A tape drive pulls the free end of a data tape out of its cartridge by a small upright pin. By ECMA-319 the pin is 18.9 mm long with 3 mm ends, each 1.6 mm long, followed by gripping necks 1.6 mm in diameter and 1.1 mm long. Between the necks, 12.65 mm wide tape wraps round it once, squeezed by an elastomer liner of 1.6 mm bore inside a steel clip 12.6 mm long and 3 mm outside. The tape pulls with up to 1 N. Spring humps snap over the ends at every loading, and seats 19.3 mm apart receive them. Each cartridge has one, which makes 2,000,000 a year, kept at 10 to 45 °C.

Steel grippers and springs rub this pin at every loading, and debris would harm the tape. I turn it from 303 stainless, which cuts cleanly at this volume, then tumble and passivate it.

Between the necks lies a barrel 1.6 mm in diameter and 12.9 mm long, which gives the tape 0.25 mm of room. A collar 0.3 mm thick and 3 mm across closes each end of it. The collars keep tape and clip off the necks, and the clip lies level with them.

The slim barrel is strong enough. With 1 N in the middle of the 14.6 mm between the grippers, the bending stress is 1 x 14.6/4 / (π x 1.6³/32) = 9 MPa. Chamfers of 0.3 mm on the ends help the pin find its seats.

The part in CadQuery (millimetres):

```python
"""Leader pin."""

import cadquery as cq

PIN_L = 18.9
PIN_D = 3
BARREL_D = 1.6
PIN_END = 1.6
PIN_NECK = 1.1
PIN_COLLAR = 0.3
PIN_BREAK = 0.3

pin = cq.Workplane("XY").cylinder(PIN_L, PIN_D / 2).edges("%CIRCLE").chamfer(PIN_BREAK)
neck = PIN_L / 2 - PIN_END
barrel = neck - PIN_NECK - PIN_COLLAR
for z0, z1 in ((-neck, PIN_NECK - neck), (-barrel, barrel), (neck - PIN_NECK, neck)):
    groove = (
        cq.Workplane("XY", origin=(0, 0, z0))
        .circle(PIN_D)
        .circle(BARREL_D / 2)
        .extrude(z1 - z0)
    )
    pin = pin.cut(groove)

result = pin
```
